A large removable hatch lies in the middle of a vehicle's load deck. Along its two long sides it needs something to rest on and screw to.

Datum: the hatch's centre, and its underside as z = 0. The hatch is 8 mm thick and ends at x = 460. A deck beam's face stands at x = 470, and is yours to weld to. The deck plate, welded on before you, lies on that beam at z = 0 and reaches in to x = 461.5, so the joint can be welded only from below. Ribs under the hatch run across and end at x = 423. M8 countersunk screws, 16 mm long, come through the hatch at x = 444 and y = −284.5, 0 and 284.5. Other ledges take the hatch's short sides from y = ±545 outward.

Six tonnes may stand on the hatch's middle. Half of it, 29 kN, then reaches each side, at worst through one rib onto one point of your inner edge. Forty pieces a year.

The worst case is a point load at the free edge of a shelf that is held only by the beam. The shelf is 45 mm wide, from the beam to x = 425, which leaves 2 mm to the ribs and gives the hatch 35 mm to rest on.

If the load spreads at 45 degrees, 90 mm of weld line resist 29 kN × 45 mm. At 20 mm thick that is about 220 MPa, within S355's yield. An 8 mm bar would see nearly 1,400 MPa and fold.

It is therefore a 45 × 20 mm bar, 1,090 long, cut by laser to end where the short ledges begin. Three M8 threads are tapped right through it in a jig. The screws use 8 mm of that depth, enough to hold a hatch that its own load presses down.

The 220 MPa needs a weld through the bar's full thickness. The deck plate covers its upper back edge, so a square bar would get only a fillet from below, and even a 10 mm throat would see about 870 MPa. Its lower back edge therefore has a milled 45-degree bevel, 18 mm deep, which is filled from below. Should the 2 mm left at the top not fuse, the weld sees about 270 MPa, still within yield. The bevel ends 4 mm from the threads, so these are tapped after welding.

CAD program (CadQuery, mm):

```python
"""Long ledge. Here z = 0 is its own underside; the hatch lies on its top, at z = 20."""

import cadquery as cq

HATCH = (920, 1170)
HATCH_SCREW_IN = 16
BEAM, LONG_BEAMS, CROSS_BEAMS = 8, (594, 800), (474, 636, 864)
LONG_LEDGE = 20
LEDGE_WIDE = 45
LEDGE_BEVEL = 18  # filled from below, it welds the bar to the beam through nearly its full thickness

HATCH_SCREWS = [(i * (HATCH[0] / 2 - HATCH_SCREW_IN) / 2, j * (HATCH[1] / 2 - HATCH_SCREW_IN) / 2) for i in range(-2, 3) for j in range(-2, 3) if 2 in (abs(i), abs(j))]
BAY_X, BAY_Y = CROSS_BEAMS[0] - BEAM / 2, LONG_BEAMS[0] - BEAM / 2


def make_long_ledge():
    return (
        cq.Workplane("XY")
        .moveTo(BAY_X - LEDGE_WIDE / 2, 0)
        .rect(LEDGE_WIDE, 2 * (BAY_Y - LEDGE_WIDE))
        .pushPoints([(x, y) for x, y in HATCH_SCREWS if x > BAY_X - LEDGE_WIDE and abs(y) < BAY_Y - LEDGE_WIDE])
        .circle(8 / 2)
        .extrude(LONG_LEDGE)
        .faces(">X")
        .edges("<Z")
        .chamfer(LEDGE_BEVEL)  # the lower edge at the beam
    )


result = make_long_ledge()
```
